Design a wheel for a 58 g lunar rover that is thrown from its lander and must drive with either face down. The rover's body is a disc 10 mm thick, with one wheel at each end of its axle.

Measured outward from the flat on the body's rim:

- Gearmotor shaft: 2 mm with a flat, reaching to 4.5 mm. It gives 20 mN m at 60 rpm.
- A bearing of 4.0 mm bore runs from −3.7 to 0.5 mm.
- In storage the next rover's wheel begins at 8 mm, and the wheels must not touch. A wall stands 20.7 mm from the axle.
- Speed on flat ground: at least 0.1 m/s.
- Landing: 56 N on one wheel.
- Loose soil, vacuum, −40 to +80 °C.

Six go into each set of rovers, so 12 are made a year.

Speed and storage fix the diameter closely. At 60 rpm, 0.1 m/s needs 32 mm, and the wall allows 41. I take 40 mm over the teeth, which gives 0.126 m/s and lifts either face 15 mm off the ground.

Journal, hub, spokes and tread are one piece of 7075-T6, turned and milled from bar, so no joint between them can loosen on landing. Eight spokes, 1.2 mm wide, run on 2 mm past a 36 mm tread ring as teeth that grip the soil. The ring is 1 mm thick and 2.5 mm wide. A 56 N blow midway between spokes gives 56·13.7/8/0.417 = 230 MPa.

The spokes lie from 3.5 to 6 mm, so the neighbour's wheel passes with 2 mm to spare. The 3.95 mm journal carries the landing load: 56·4.75/5.65 = 47 MPa.

An M2 set screw through the 6.5 mm hub bears on the shaft's flat.

CAD program (CadQuery, mm):

```python
"""Wheel."""

import math
import cadquery as cq

LEAD_IN = 0.3
SHAFT_D = 2
WHEEL_BUSH_L = 3.7
WHEEL_BUSH_BORE = 4
WHEEL_PLAY = 0.05
HUB_D, HUB_GAP, HUB_SCREW_Z = 6.5, 0.6, 2
WHEEL_Z = 3.5
WHEEL_D, TREAD_D, WHEEL_W, TREAD_T, TREADS, TREAD_W, TREAD_R = 40, 36, 2.5, 1, 8, 1.2, 1.1


def turned(*profile):
    """A half section, as radius and height, revolved about Z."""
    return cq.Workplane("XZ").polyline(profile).close().revolve(360, (0, 0), (0, 1))


journal, hub = (WHEEL_BUSH_BORE - WHEEL_PLAY) / 2, HUB_D / 2

# Rim, with bars right across it that make the spokes and the treads
web = (
    cq.Workplane("XY", origin=(0, 0, WHEEL_Z))
    .circle(TREAD_D / 2)
    .circle(TREAD_D / 2 - TREAD_T)
    .extrude(WHEEL_W)
)
bar = cq.Workplane("XY", origin=(0, 0, WHEEL_Z)).rect(WHEEL_D, TREAD_W).extrude(WHEEL_W)
for i in range(TREADS // 2):
    web = web.union(bar.rotate((0, 0, 0), (0, 0, 1), i * 360 / TREADS))

# The hollow corners are round, the tips of the treads stay sharp
web = (
    web.edges("|Z")
    .filter(lambda e: math.hypot(e.Center().x, e.Center().y) < (TREAD_D + WHEEL_D) / 4)
    .fillet(TREAD_R)
    .rotate((0, 0, 0), (0, 0, 1), 180 / TREADS)
)

piece = web.union(
    turned((0, -WHEEL_BUSH_L), (journal - LEAD_IN, -WHEEL_BUSH_L), (journal, LEAD_IN - WHEEL_BUSH_L), (journal, HUB_GAP), (hub, HUB_GAP),
           (hub, WHEEL_Z), (0, WHEEL_Z))
)
piece = piece.cut(cq.Workplane("XY").circle(SHAFT_D / 2).extrude(WHEEL_D, both=True))
piece = piece.cut(
    cq.Workplane("YZ", origin=(0, 0, HUB_SCREW_Z)).circle(2 / 2).extrude(HUB_D, both=True)  # M2
)

result = piece
```
